In a laser welding head, this plate joins the beam block behind to the scanner in front. 120 a year.

Datum: x right from the lens axis, z up from the scanner's underside.

- Scanner's back: x −52 to 44, z 0 to 93, plus a 3 mm lid whose rear edge should be covered. M4 threads at (−42, 80), (−3, 80), (36, 80), (36, 12).
- Beam block's front: x −52 to 16, z 0 to 65. M4 threads at (−44, 8), (0, 8), (−44, 42), (0, 42).
- Two 6 × 20 mm dowels at (−43, 25) and (8, 25) align both.
- The 18 mm beam passage is at (−22, 25).
- Both faces bear flat. The scanner must come off while the plate stays on the block.
- The scanner is water-cooled and draws heat from the block through the plate.
- Load: 120 N, 55 mm ahead.

Heat has to cross this joint, and both faces must be true, so the plate is solid 6061-T6, milled, 96 × 96 × 8 mm. The full height of 96 mm covers the lid's edge.

The beam block's four screws go in from the scanner's side. Their heads sink into counterbores 8 mm wide and 4.5 mm deep, leaving 3.5 mm of metal under them and a flat face for the scanner. The scanner's own four screws come from behind through plain 4.5 mm holes. They lie outside the beam block's outline, so the scanner comes off alone.

The dowels are pressed into 5.98 mm bores right through the plate. With 8 mm held, 6 mm stands out on each side, and one pair of bores aligns both neighbours.

The load's moment is 6.6 N m. Over the scanner's screws, 68 mm apart in height, that is about 100 N. The beam block's are only 34 mm apart, so their upper pair takes about 194 N, or 97 N a screw, still little for M4.

The part in CadQuery (millimetres):

```python
"""Scanner plate."""

import cadquery as cq

SIDES = (-1, 1)
CLEAR = {3: 3.4, 4: 4.5, 5: 5.5, 6: 6.6, 8: 9}
COUNTERBORE = {4: 8, 5: 10, 6: 11, 8: 15}
DOWEL_TIGHT = 5.98
THICK = 3
SCAN_LEFT = -52
SCAN_RIGHT = 44
SCAN_BACK = 50
SCAN_H = 93
ADAPTER_T = 8
BEAM_X = -22
BEAM_Z = 25
BEAM_D = 18
SCANNER_SCREWS = [(-42, 80), (-3, 80), (36, 80), (36, 12)]
ADAPTER_SCREWS = [(BEAM_X + s * 22, BEAM_Z + t * 17) for s in SIDES for t in SIDES]
ADAPTER_DOWELS = [(-43, BEAM_Z), (8, BEAM_Z)]


result = (
    cq.Workplane("XZ", origin=(0, SCAN_BACK, 0))
    .moveTo((SCAN_LEFT + SCAN_RIGHT) / 2, (SCAN_H + THICK) / 2)
    .rect(SCAN_RIGHT - SCAN_LEFT, SCAN_H + THICK)
    .extrude(-ADAPTER_T)
    .pushPoints([(BEAM_X, BEAM_Z)])
    .hole(BEAM_D)
    .pushPoints(ADAPTER_SCREWS)
    .cboreHole(CLEAR[4], COUNTERBORE[4], 4.5)
    .pushPoints(SCANNER_SCREWS)
    .hole(CLEAR[4])
    .pushPoints(ADAPTER_DOWELS)
    .hole(DOWEL_TIGHT)
)
```
